Two ball bearings, 25 x 52 x 15 mm, carry a track wheel on a fixed 25 mm axle. Shoulders in the wheel's hub hold their outer rings 22 mm apart, and the hub's bore between them is 46 mm. Something has to keep the inner rings at the same distance, so that a sideways push of 1 kN passes from one ring to the other without loading the balls against each other. The space is behind seals and stays dry. We build 80 of these wheels a year, with one such part in each.

Only the length matters here. It must match the 22 mm between the hub's shoulders, because a shorter piece would let the side load squeeze the two bearings together through their balls.

A plain tube does it, faced to length on the lathe so that its ends are square, with 0.5 mm chamfers. The bore of 26 mm slips over the axle with 0.5 mm all round. The outside of 30 mm keeps the tube on the inner rings and 8 mm clear of the turning hub. That leaves a 2 mm wall, with 88 mm2 of end face inside the chamfers, so 1 kN is under 12 MPa. Aluminium 6061 is ample for that, cuts quickly and is safe from corrosion behind the seals.

The part in FreeCAD (millimetres):

```python
"""Idler spacer."""

import FreeCAD as App
import Part
from FreeCAD import Vector

LEAD_IN = 0.5

IDLER_SEAT = 11
B6205 = (25, 52, 15)
IDLER_SEAL = (30, 55, 8)

bore = B6205[0] + 1
outside = IDLER_SEAL[0]
length = 2 * IDLER_SEAT

part = Part.makeCylinder(outside / 2, length).cut(Part.makeCylinder(bore / 2, length))
rims = [e for e in part.Edges if isinstance(e.Curve, Part.Circle)]
part = part.makeChamfer(LEAD_IN, rims)

result = part
Part.show(result)
```
